- Sits on the mouth of the lowest tube of a hand-raised camera mast. It guides the next tube and lets it be clamped at any height.
- Datum: the mouth, z = 0, up positive.
- Lower tube: 69 mm outside, 1.2 mm wall, outside rib 14 wide and 1 high. Two 4.2 mm holes at z = −4.5, 90° either side of the rib.
- Sliding tube: 63 mm outside, same rib in line with the first, made to ±0.3 mm. It may turn 1° each way at most, or a lock pin misses its hole.
- A separate metal clamp band, 68.1 mm bore and 8 mm high, goes on from above, its slit opposite the rib. It must stay on when slack.
- At full height a stop sleeve 65.4 mm across lands on the underside.
- On the rib side, a lock fills the space below z = −15.
- Load: 76 N. Outdoors, wet.
- 130 a year.

Three jobs meet here: gripping the lower tube, stopping the upper one, and passing on the band's squeeze. PA12 powder printing makes them one piece without a mould, and nylon slides well on aluminium.

The skirt reaches 7 mm down the lower tube. An M4 screw through two lugs closes it, and two 0.8 mm pegs drop into the tube's holes, so a knock can't lift it off.

The lip above has a 63.9 mm bore, so the 65.4 mm stop sleeve lands on 0.75 mm all round, but for the rib's notch and the slit.

Above that stands a liner, 63.5 mm inside and 67.9 outside, under the band. A 5 mm slit and a 1 mm slot over the lip free it to close; it stays joined on the rib side. A rim 0.6 mm proud keeps the band on.

The liner's notch is 14.3 mm wide for the 14 mm rib. That is ±0.15 mm at a 32 mm radius, or 0.3° each way. The skirt's notch can add as much when the ring is fitted, which is still within 1°.

The model, in build123d:

```python
"""Mast ring 0. A skirt, a lip, and a slit liner whose rim keeps the band on. Its notch keys the rib, so that the lock finds its hole."""

from collections import namedtuple
from math import acos, atan, cos, degrees, radians, sin
from build123d import *

Z = Vector(0, 0, 1)
ON_FLOOR = (Align.CENTER, Align.CENTER, Align.MIN)
CLEAR = {2: 2.4, 2.5: 2.9, 3: 3.4, 4: 4.5, 5: 5.5, 6: 6.6}
Bore = namedtuple("Bore", "at way d depth kind blind sink", defaults=("drill", False, 0))


def polar(r, angle, z=0.0):
    return Vector(r * cos(radians(angle)), r * sin(radians(angle)), z)


def radial(r, angle, z, d, depth, kind="drill", sink=0):
    """A hole that enters a round piece at radius r and points at its axis."""
    return Bore(polar(r, angle, z), polar(-1, angle), d, depth, kind, False, sink)


def steps(z, *runs, edge=0.4, inside=False):
    """(r, z) points of a stepped outside or bore that starts at z; a run is (diameter, end). Free edges get a lead-in."""
    way, points = -1 if inside else 1, []
    sizes = [way * d / 2 for d, _ in runs]
    groove = [0 < k < len(runs) - 1 and sizes[k - 1] > sizes[k] < sizes[k + 1] for k in range(len(runs))]
    for k, (d, end) in enumerate(runs):
        lead = [edge if not 0 <= n < len(runs) else 0 if groove[n] else min(edge, max(sizes[k] - sizes[n], 0) / 2) for n in (k - 1, k + 1)]
        first, last = (c if d and c >= 0.15 else 0 for c in lead)
        points += [(d / 2 - way * first, z)] * bool(first) + [(d / 2, z + first), (d / 2, end - last)] + [(d / 2 - way * last, end)] * bool(last)
        z = end
    return points


SLIDE_PLAY = 0.5
CLAMP_PLAY = 0.3
TUBES = tuple((d, 1.2) for d in (69, 63, 57, 51, 45, 40, 35, 30, 25))  # diameter, wall
RIB_W = 14
RIB_H = 1
COLLAR_WALL = 3.5
COLLAR_LIP = 2
COLLAR_RELIEF = 1
COLLAR_TOP = 14
RING_SKIRT = 7
SKIRT_LEAD_IN = 0.4
PEG_D, PEG_HOLE, PEG_H, PEG_EDGE = 4, 4.2, 0.8, 2.5  # two in each skirt, so that the ring can't be knocked off its tube
MOUTH_EASE = 0.2  # more play in a mouth for each extruded tube
LUG_W = 25
LUG_R = 5.5
LUG_OUT = 3
LUG_SLIT = 5
NUT_POCKET = 3.2
LUG_SEAT_R = 4.5  # flat for the screw's head and the nut; the gusset starts behind it
SKIRT_LUG_Z = COLLAR_LIP - LUG_R
LINER_WALL = 2.2
LINER_BARB = 0.6
LINER_RIM = 1.5
RING_BAND_H = 8
MAST_LUGS = (90, 90, 90, 90, 90, 180, 180, 180)  # azimuth of the lugs on each tube's mouth; those of the four rings lie behind the mast


def peg_holes(size, mouth, skirt, azimuth):
    """Under a tube's mouth, square to the slit of its ring."""
    d, wall = size
    return [radial(d / 2, azimuth + turn, mouth - skirt + PEG_EDGE, PEG_HOLE, wall + 0.5) for turn in (-90, 90)]


def liner_d(k):
    return TUBES[k + 1][0] + CLAMP_PLAY + MOUTH_EASE + 2 * LINER_WALL


def rod(at, way, d, length, mode=Mode.ADD):
    with Locations(Plane(Vector(at), z_dir=way)):
        Cylinder(d / 2, length, align=ON_FLOOR, mode=mode)


def half_section(outside, inside=None):
    inside = inside or [(0, outside[0][1]), (0, outside[-1][1])]
    with BuildSketch(Plane.XZ) as section:
        Polygon(*outside, *inside[::-1], align=None)
    return section.sketch


def round_section(d, z=0.0, rib=False, play=0.0):
    """A circle, with or without the key rib toward -y; the play widens the rib into its notch."""
    with BuildSketch(Plane.XY.offset(z)) as section:
        if rib:
            Circle(d / 2 + RIB_H)
            Rectangle(RIB_W + play, d, align=(Align.CENTER, Align.MAX), mode=Mode.INTERSECT)
        Circle(d / 2)
    return section.sketch


def rounded(points, plane=Plane.XY):
    """A polygon of (x, y, corner radius) points."""
    with BuildSketch() as outline:
        Polygon(*[p[:2] for p in points], align=None)
        for x, y, r in points:
            if r:
                fillet(outline.vertices().sort_by_distance((x, y, 0))[0], r)
    return plane * outline.sketch


def oblong(xs, ys, r, plane=Plane.XY):
    return rounded([(xs[0], ys[0], r), (xs[1], ys[0], r), (xs[1], ys[1], r), (xs[0], ys[1], r)], plane)


def span(middle, size):
    return middle - size / 2, middle + size / 2


def hexagon(across, plane):
    with BuildSketch(plane) as outline:
        RegularPolygon(across / 2, 6, major_radius=False)
    return outline.sketch


def clamp_lugs(r, azimuth, z, slit_zs):
    """Two lugs with a slit between them, a screw hole, and a pocket for the nut. Their gussets run tangent into the ring's outside, of radius r."""
    out, across = polar(1, azimuth), polar(1, azimuth + 90)
    side = Plane(Z * z - across * LUG_W / 2, x_dir=out, z_dir=across)
    root, tip = r + LUG_OUT - LUG_SEAT_R, r + LUG_OUT + LUG_R
    heel = Vector(root, LUG_W / 2)
    toe = polar(r, degrees(atan(heel.Y / heel.X) + acos(r / heel.length)))
    gussets = [(0, 0, 0), (toe.X, -toe.Y, 0), (heel.X, -heel.Y, 0), (heel.X, heel.Y, 0), (toe.X, toe.Y, 0)]
    extrude(rounded(gussets, Plane(Z * z, x_dir=out, z_dir=Z)), LUG_R, both=True)
    extrude(rounded([(root, -LUG_R, 0), (tip, -LUG_R, 4), (tip, LUG_R, 4), (root, LUG_R, 0)], side), LUG_W, dir=across)
    extrude(oblong((0, r + 3 * LUG_R), span(0, LUG_SLIT), 0, Plane(Z * slit_zs[0], x_dir=out, z_dir=Z)), slit_zs[1] - slit_zs[0], dir=Z, mode=Mode.SUBTRACT)
    screw = side.origin + out * (r + LUG_OUT)
    rod(screw, across, CLEAR[4], LUG_W, Mode.SUBTRACT)
    extrude(hexagon(7.2, Plane(screw, x_dir=out, z_dir=across)), NUT_POCKET, mode=Mode.SUBTRACT)


def peg():
    """Stands on z = 0; its -x side is a ramp."""
    with BuildPart() as piece:
        rod(-Z, Z, PEG_D, PEG_H + 1)
        extrude(rounded([(-PEG_D / 2, 0, 0), (0, PEG_H, 0), (-PEG_D / 2, PEG_H, 0)], Plane.XZ), PEG_D, both=True, mode=Mode.SUBTRACT)
    return piece.part


def mouth_features(size, inner, skirt, azimuth, ribs, stud):
    """The bores of the ring, the slot that frees its upper part, and its pegs. The skirt springs on until they drop in, and is bolted to 0.25 N m, with thread lock."""
    r, entry = size[0] / 2 + COLLAR_WALL, size[0] / 2 + SKIRT_LEAD_IN
    extrude(round_section(size[0], 0, ribs[0], CLAMP_PLAY), -2 * skirt, mode=Mode.SUBTRACT)  # at the tube's size, so that the bolt leaves the lip its play
    revolve(half_section([(entry, -2 * skirt), (entry, -skirt), (size[0] / 2, SKIRT_LEAD_IN - skirt)]), Axis.Z, mode=Mode.SUBTRACT)
    extrude(round_section(inner + SLIDE_PLAY + MOUTH_EASE * sum(ribs), 0, ribs[1], SLIDE_PLAY), COLLAR_LIP + COLLAR_RELIEF, mode=Mode.SUBTRACT)
    extrude(round_section(inner + CLAMP_PLAY + MOUTH_EASE * ribs[1], 0, ribs[1], CLAMP_PLAY), COLLAR_TOP, mode=Mode.SUBTRACT)
    relief = Plane(Z * COLLAR_LIP, x_dir=polar(1, azimuth), z_dir=Z)
    extrude(oblong((-r / 3, 2 * r), span(0, 3 * r), 0, relief), COLLAR_RELIEF, dir=Z, mode=Mode.SUBTRACT)
    with Locations([Plane(hole.at, x_dir=Z, z_dir=hole.way) for hole in peg_holes(size, 0, skirt, azimuth)]):
        add(stud)


k = 0

r, stud, rim = TUBES[k][0] / 2 + COLLAR_WALL, peg(), COLLAR_LIP + RING_BAND_H + CLAMP_PLAY
barb = [(liner_d(k) / 2 + out, z) for out, z in ((0, COLLAR_LIP), (0, rim), (LINER_BARB, rim), (LINER_BARB, rim + 0.5), (0, rim + LINER_RIM))]
with BuildPart() as ring:
    revolve(half_section(steps(-RING_SKIRT, (2 * r, COLLAR_LIP), edge=0.8) + barb), Axis.Z)
    clamp_lugs(r, MAST_LUGS[k], SKIRT_LUG_Z, (-2 * RING_SKIRT, COLLAR_TOP))
    mouth_features(TUBES[k], TUBES[k + 1][0], RING_SKIRT, MAST_LUGS[k], (True, True), stud)

result = ring.part
```
